A robot's shoulder is a level barrel, and this part closes the upper half of its arm side over a cable loop that rolls as the joint turns. Distances run along the barrel from the robot's waist axis. A cast ring ends in a shoulder at 40, followed by a Ø137 spigot up to 66, with M3 threads 5° above the level seam on both sides, at 49 and 60. The upper arm's face turns at 208, and parts inside reach out to radius 67. A matching half closes the barrel from below. The outside should line up with a Ø140 cover on the ring's other side. It carries no load beyond a hand leaning on it, and must come off for work on the cables. We build 200 robots a year, with one in each.

Only the spigot holds this cover, and about 140 mm of it stands free, so the half-round shape itself has to give the stiffness. Aluminium sheet of 1.5 mm, rolled to 68.5 mm inside radius, sits on the Ø137 spigot and comes out at Ø140, in line with the other cover. It leaves 1.5 mm to the parts inside.

It runs from 40.5 to 206: half a millimetre off the ring's shoulder and 2 mm off the turning arm. Each long edge stops a quarter of a degree short of the seam, about 0.3 mm, so that two rolled halves never fight each other.

Blank and four 3.4 mm holes are laser-cut flat. A single pass through plain rolls would leave a flat strip along the long edges, just where the screws sit, so both edges are first bent to the radius in the same rolls, and then the whole sheet is rolled. No tool has to be paid for, and four screws free it for service.

The model, in FreeCAD:

```python
"""Upper shell. z runs along the barrel from the waist axis toward the arm, and x points up."""

import FreeCAD as App
import Part
from FreeCAD import Vector

ARM_SIDE = 208  # waist axis to the upper arm's inner face
CLEAR = {2: 2.4, 2.5: 2.9, 3: 3.4, 4: 4.5, 5: 5.5, 6: 6.6, 8: 9, 10: 11}
SHELL_GAP = 0.25
RING_W = 80
BARREL_D, BARREL_T = 140, 1.5
SPIGOT_R = BARREL_D / 2 - BARREL_T
BARREL_START, BARREL_END = RING_W / 2 + 0.5, ARM_SIDE - 2
BARREL_SCREW_ANGLE = 5
BARREL_SCREW_Z = (49, 60)
ALONG_X = App.Rotation(Vector(1, 1, 1), 120)  # a piece's z along a link's x, its x along the link's y


def radial(radius, angle, z):
    """A place on a cylinder about z, with its own z pointing out."""
    turn = App.Placement(Vector(0, 0, 0), App.Rotation(Vector(0, 0, 1), angle))
    return turn * App.Placement(Vector(radius, 0, z), ALONG_X)


def barrel_places(radius):
    return [radial(radius, side * (90 - BARREL_SCREW_ANGLE), z) for side in (1, -1) for z in BARREL_SCREW_Z]


def bore(diameter, depth):
    """A plain hole downward from its place."""
    return Part.makeCylinder(diameter / 2, depth, Vector(0, 0, -depth))


def slab(x0, x1, z0, z1):
    corners = [(x0, z0), (x1, z0), (x1, z1), (x0, z1), (x0, z0)]
    return Part.Face(Part.makePolygon([Vector(x, 0, z) for x, z in corners]))


section = slab(SPIGOT_R, BARREL_D / 2, BARREL_START, BARREL_END)
section.rotate(Vector(0, 0, 0), Vector(0, 0, 1), SHELL_GAP - 90)
shell = section.revolve(Vector(0, 0, 0), Vector(0, 0, 1), 180 - 2 * SHELL_GAP)
for place in barrel_places(BARREL_D / 2):
    shell = shell.cut(bore(CLEAR[3], 2 * BARREL_T).transformed(place.toMatrix()))

result = shell
Part.show(result)
```
